The cover of an outdoor meter box is locked by a latch that turns on its face. Please design it, for 100,000 boxes a year. Datum: the pivot's axis and the cover's front face.

The pivot is a 5.1 shoulder; a wave washer holds the latch 0.7 off the cover, and 1.5 is left under the rivet's head. The box's tongue sticks out through the cover below, its top 3.5 and its underside 5 under the pivot, from 14.5 to 48.5 to the left. A slot in it runs from 19.5 to 43.5 left. The slot's bare front edge is a shallow V, 1.6 ahead of the cover at the ends and 3.6 at the middle, and must press on the latch to earth the cover. The cover's lower edge is 8 below the pivot.

Lowered, the latch must take a 9.5 padlock under the tongue, or a ribbon seal under the cover's edge. People work it with gloves on.

Paint would break the earth path, so the latch is bare 304 stainless, 1.5 thick, pierced, trimmed and bent in a progressive die.

It is drawn with the eye's ring just through the slot, and must be lifted 5 degrees from there to clear the tongue and free the cover. To lock, it swings 38 degrees down from where it is drawn. A flat on its lower edge then lands on the solid strip of tongue beside the slot, which stops it. The part that goes through is up to 16 wide, so its edge nearer the pivot meets the V and is wedged back against the washer.

Below the tongue is a 10 mm eye for the padlock, with 2.7 of metal round it, but 2.0 towards the seal slot. The seal slot, 10 x 2, is turned 38 degrees in the plate, so it lies level when the latch is down, 1.8 clear of the cover's edge. A finger tab 18.5 long is bent forward along the top, 9.5 high at its outer end and 4.5 at the inner, enough for a gloved finger to press it down. Once it is down, less than 13 is left between the tab and the tongue, so a gloved finger first pushes it up from below, by the eye's ring. That brings the ring only level with the tongue's underside; by then 25 is free between the tab and the tongue, and the finger lifts the latch clear by the tab. The pivot hole is 5.3.

The part in OpenSCAD (millimetres):

```openscad
// Latch, seen from the front and drawn 38 degrees above its locked position.
// The pivot's axis is z; z = 0 is the latch's back, 0.7 ahead of the cover's front face.

$fn = 180;

T = 1.5;  // sheet
R = 1.5;  // inside bend radius
PIVOT = [31.5, 5];
LATCH_T = 1.5;
LATCH_SWING = 38;  // on the box it swings this far through the tongue's slot, and lands on the tongue
LANDING = [for (x = [13, 23]) let (y = T - PIVOT[1])
    [-x * cos(LATCH_SWING) + y * sin(LATCH_SWING), x * sin(LATCH_SWING) + y * cos(LATCH_SWING)]];
LATCH_TOP = 20.5;
LATCH_TAB = [-31.5, -13];
LATCH_HEEL = 8.4;
EYE = [-32.8, 1.8];  // takes a 3/8 in padlock
EYE_D = 10;
EYE_R = 7.7;
SEAL_SLOT = [10, 2];
SEAL_SLOT_AT = [-31, 10.5];  // latched, it lies 1.8 clear below the cover's edge
TAB_H = [9.5, 4.5];
RIVET_SHOULDER = 5.1;
LATCH_HOLE = RIVET_SHOULDER + 0.2;
eps = 0.01;

left = LATCH_TAB[0];
right = LATCH_TAB[1];

// Points of an arc about c, from angle a to angle b.
function arc(c, r, a, b) =
    let (n = ceil($fn * abs(b - a) / 360))
    [for (i = [0:n]) let (t = a + (b - a) * i / n) c + r * [cos(t), sin(t)]];

// The shorter arc about c from p to q.
function arc_between(c, p, q) =
    let (a = atan2(p[1] - c[1], p[0] - c[0]),
         b = atan2(q[1] - c[1], q[0] - c[0]))
    arc(c, norm(p - c), a, a + (b - a + 540) % 360 - 180);

// The arc from p to q through m.
function arc_through(p, m, q) =
    let (u = m - p, v = q - p,
         c = p + [v[1] * (u * u) - u[1] * (v * v), u[0] * (v * v) - v[0] * (u * u)] / (2 * cross(u, v)))
    arc_between(c, p, q);

// The arc of radius r from p to q that bulges to the left.
function arc_radius(p, q, r) =
    let (d = q - p,
         c = (p + q) / 2 + [d[1], -d[0]] / norm(d) * sqrt(r * r - d * d / 4))
    arc_between(c, p, q);

// The corner at b, between a and c, rounded to radius r.
function fillet(a, b, c, r) =
    let (u = (a - b) / norm(a - b), v = (c - b) / norm(c - b),
         half = acos(u * v) / 2,
         centre = b + (u + v) / norm(u + v) * r / sin(half))
    arc_between(centre, b + u * r / tan(half), b + v * r / tan(half));

// The latch about its pivot, up to the bend of its finger tab.
module latch_plate() {
    lower = [[4.7, -7], [-6.5, -7], [-13.5, 0.4], LANDING[0], LANDING[1], EYE + [EYE_R, 0]];
    difference() {
        polygon(concat(
            [[right, LATCH_TOP]],
            arc_through([4.9, 6.8], [LATCH_HEEL, 0], lower[0]),
            [for (i = [1:4]) each fillet(lower[i - 1], lower[i], lower[i + 1], 1.2)],
            arc(EYE, EYE_R, 0, -180),
            arc_radius(EYE - [EYE_R, 0], [left, LATCH_TOP], 25)
        ));
        circle(d = LATCH_HOLE);
        translate(EYE) circle(d = EYE_D);
        translate(SEAL_SLOT_AT) rotate(-LATCH_SWING) hull()
            for (side = [-1, 1])
                translate([side * (SEAL_SLOT[0] - SEAL_SLOT[1]) / 2, 0]) circle(d = SEAL_SLOT[1]);
    }
}

// The finger tab, bent up from the plate's top edge, its own edge sloping.
module finger_tab() {
    bend = [LATCH_TOP, R + LATCH_T];
    difference() {
        translate([left, 0, 0]) rotate([90, 0, 90]) linear_extrude(right - left)
            polygon(concat(
                [[LATCH_TOP - eps, 0]],
                arc(bend, R + LATCH_T, -90, 0),
                [[LATCH_TOP + R + LATCH_T, TAB_H[0] + eps], [LATCH_TOP + R, TAB_H[0] + eps]],
                arc(bend, R, 0, -90),
                [[LATCH_TOP - eps, LATCH_T]]
            ));
        translate([left, LATCH_TOP, TAB_H[0]])
            rotate([0, atan((TAB_H[0] - TAB_H[1]) / (right - left)), 0])
                translate([-1, 0, 0]) cube([right - left + 5, 2 * (R + LATCH_T), TAB_H[0]]);
    }
}

union() {
    finger_tab();
    linear_extrude(LATCH_T) latch_plate();
}
```
